This is the fixed part of a bracelet's lobster clasp. It hooks into links of 0.5 mm wire with openings of 3 by 2.2 mm, and hangs on a ring of 0.5 mm wire, 2 mm inside. The pull is 15 N.

Datum: the gate's pin axis; forward is toward the hook.
- Gate hub: 2.8 mm wide, reaching 1.15 mm back and 1.3 mm forward.
- Tongue: 1.1 mm thick. Shut, its flat nose faces outward 1.91 mm to the mouth side, from 2.83 to 3.33 mm forward.
- Lever: 1.1 mm thick, opposite, swinging 37° tailward. Its flat heel, out to 1.8 mm radius, must then stop 35° from the tail direction. A nail may pull 20 N at 3.5 mm radius.
- Spring leg: needs a wall 1.20 mm back.
- Pin: 1.4 mm shank, shouldered to a 0.8 mm end for upsetting, flush heads.

Limits: 10.5 mm long, 4.5 mm thick. Skin-safe, silver-coloured, washable. 10,000 a year.

The hook and tail eye must carry 15 N without loading the gate, so I put both on one centre line in a single pear-shaped casting, 9 mm long and 3.85 mm thick. It is lost-wax cast in phosphor bronze and silver plated.

The loop is 3.4 mm across; the hook, 0.95 mm wide beside it, passes through the link. A ledge in its tip meets the nose squarely enough not to wedge.

The hub runs in a 2.9 mm slot, open at both sides for rinsing. Its cheeks are under 0.5 mm thick and risky to cast, so the slot is drilled and broached after casting. The slot's rear wall takes the spring leg. A 1.3 mm lane clears the lever and ends in a radial wall as the open stop.

The pin hole steps from 1.45 to 0.8 mm at the upper cheek, so the shoulder holds the cheeks apart. The tail's 1.1 mm hole leaves a 0.5 mm web. The 15 N pull acts 2.15 mm from the middle of the hook's side, which is 0.95 mm wide and, with the loop's edges rounded to 0.4 mm, nearly oval and on average 1.9 mm thick: 32 N·mm on 0.26 mm³ is 123 MPa, times 1.2 for the curve, plus 8 MPa of direct pull. Hook stress is thus an estimated 155 MPa. Cast phosphor bronze yields from about 130 MPa, so the hook as drawn misses the 15 N: it may stay bent open. From the lever's lane round toward the crown it must grow outward to 1.2 mm wide, which brings the stress to about 110 MPa, and the hook is to be tested.

The model, in FreeCAD:

```python
"""Clasp body, about the centre of its loop: +X is toward the hook, +Y toward the mouth, and the gate's pin axis is at PIVOT."""

from math import cos, radians, sin, tan
import FreeCAD as App
import Part
from FreeCAD import Vector

PEAR = [(-6.4, 0.9, 0.8, 0, 2.5), (-6.2, 1.35, 1.45, 0, 2.5), (-5.9, 1.45, 1.95, 0, 2.5), (-5.4, 1.5, 2.6, 0, 2.6),
        (-4.6, 1.95, 3.55, 0, 3.2), (-3.8, 2.7, 3.8, 0, 3.2), (-3.0, 3.6, 3.85, 0, 3.2), (-2.2, 4.4, 3.8, 0.03, 3.2),
        (-1.4, 4.95, 3.6, 0.1, 2.9), (-0.6, 5.25, 3.25, 0.2, 2.6), (0.2, 5.3, 2.9, 0.27, 2.5), (1.0, 4.9, 2.5, 0.28, 2.5),
        (1.7, 4.05, 1.95, 0.25, 2.5), (2.2, 2.95, 1.4, 0.2, 2.5), (2.5, 1.75, 0.85, 0.1, 2.5), (2.64, 0.5, 0.25, 0, 2.5)]
LOOP_D, LOOP_R = 3.4, 0.4
MOUTH_EDGE = [Vector(-1.8, 3, 0), Vector(-1.7, 0.3, 0)]  # front of the cheeks
HOOK_TIP, HOOK_SLANT, HOOK_LEAD = Vector(-0.6, 2.4, 0), -45, 30  # the face toward the gate, and the lead-in outside
LEDGE_FROM, LEDGE_L, LEDGE_SLANT = 0.55, 0.45, -60
TAIL_X, TAIL_HOLE = -5.35, 1.1  # cross hole for the ring
SPOT_D, SPOT_Y, DRILL_POINT = 1.4, 0.45, 118  # its two spotted mouths, and where they begin
SLOT_H, SLOT_REAR, SLOT_FRONT, SLOT_LIP = 2.9, -4.45, -1.85, -0.6  # for the gate's hub; its front wall ends blunt at the lip
LANE_H, LANE_FRONT, STOP_ANGLE = 1.3, -1.3, 215  # for the lever; the rear wall, radial to the pivot, is the open stop
PIVOT = Vector(-3.25, 0.1, 0)
PIN_HOLE = 1.45
PIN_END_D = 0.8
HEAD_SINK_Z, END_SINK_Z = -1.7, 1.6  # where the countersinks begin; both heads are polished flush with the cheeks


def polar(r, angle):
    return Vector(r * cos(radians(angle)), r * sin(radians(angle)), 0)


LEDGE = HOOK_TIP + polar(LEDGE_FROM, HOOK_SLANT)
SPOT_RIM_Y = SPOT_Y + (SPOT_D - TAIL_HOLE) / 2 / tan(radians(DRILL_POINT / 2))


def polygon_face(points):
    return Part.Face(Part.makePolygon([*points, points[0]]))


def prism(points, height):
    """An outline in XY, extruded to half the height each way."""
    face = polygon_face(points).translated(Vector(0, 0, -height / 2))
    return face.extrude(Vector(0, 0, height))


def pear():
    rays = [polar(1, 15 * i) for i in range(24)]
    parameters = [float(i) for i in range(len(rays) + 1)]
    sections = []
    for x, width, thickness, taper, full in PEAR:
        unit = [ray * (0.5 / (abs(ray.x) ** full + abs(ray.y) ** full) ** (1 / full)) for ray in rays]
        outline = [Vector(x, p.x * width, p.y * thickness * (1 - 2 * taper * p.x)) for p in unit]
        curve = Part.BSplineCurve()
        curve.interpolate(Points=outline, PeriodicFlag=True, Parameters=parameters)
        sections.append(Part.Wire([curve.toShape()]))
    return Part.makeLoft(sections, True, False, False, 8)


def rivet_hole():
    """A head below, the shank up to a shoulder under the upper cheek, and the thin end with its head."""
    r, end, shoulder, sink = PIN_HOLE / 2, PIN_END_D / 2, SLOT_H / 2, 0.4
    profile = [(0, HEAD_SINK_Z - sink), (r + sink, HEAD_SINK_Z - sink), (r, HEAD_SINK_Z), (r, shoulder),
               (end, shoulder), (end, END_SINK_Z), (end + sink, END_SINK_Z + sink), (0, END_SINK_Z + sink)]
    face = polygon_face([Vector(x, 0, z) for x, z in profile])
    return face.revolve(Vector(0, 0, 0), Vector(0, 0, 1), 360)


def clasp_casting():
    """The pear with its loop, the hook's tip and the lever's lane."""
    ledge_end = LEDGE + Vector(LEDGE_L, 0, 0)
    loop = Part.makeCylinder(LOOP_D / 2, 5, Vector(0, 0, -2.5))
    mouth = prism([*MOUTH_EDGE, Vector(0, 0, 0), ledge_end + polar(1, LEDGE_SLANT), ledge_end, LEDGE,
                   HOOK_TIP, HOOK_TIP + polar(1.5, HOOK_LEAD)], 5)
    lane = prism([PIVOT, PIVOT + polar(3, STOP_ANGLE), Vector(SLOT_REAR, -3, 0), Vector(LANE_FRONT, -3, 0),
                  Vector(LANE_FRONT, 0, 0)], LANE_H)
    body = pear().cut(loop)
    rims = [edge for face in body.Faces if isinstance(face.Surface, Part.Cylinder)
            for edge in face.Edges if not isinstance(edge.Curve, Part.Line)]
    return body.makeFillet(LOOP_R, rims).cut(mouth).cut(lane)


bore, rim = TAIL_X + TAIL_HOLE / 2, TAIL_X + SPOT_D / 2
slot = Part.makeBox(SLOT_FRONT - SLOT_REAR, 6, SLOT_H, Vector(SLOT_REAR, -3, -SLOT_H / 2))
lip = Part.makeBox(1, 3, SLOT_H, Vector(SLOT_FRONT, SLOT_LIP, -SLOT_H / 2))
gate_space = slot.multiFuse([lip, rivet_hole().translated(PIVOT)]).removeSplitter()
tail_profile = [(TAIL_X, -2), (rim, -2), (rim, -SPOT_RIM_Y), (bore, -SPOT_Y),
                (bore, SPOT_Y), (rim, SPOT_RIM_Y), (rim, 2), (TAIL_X, 2)]
tail_hole = polygon_face([Vector(x, y, 0) for x, y in tail_profile]).revolve(
    Vector(TAIL_X, 0, 0), Vector(0, 1, 0), 360)

result = clasp_casting().cut(gate_space).cut(tail_hole)
Part.show(result)
```
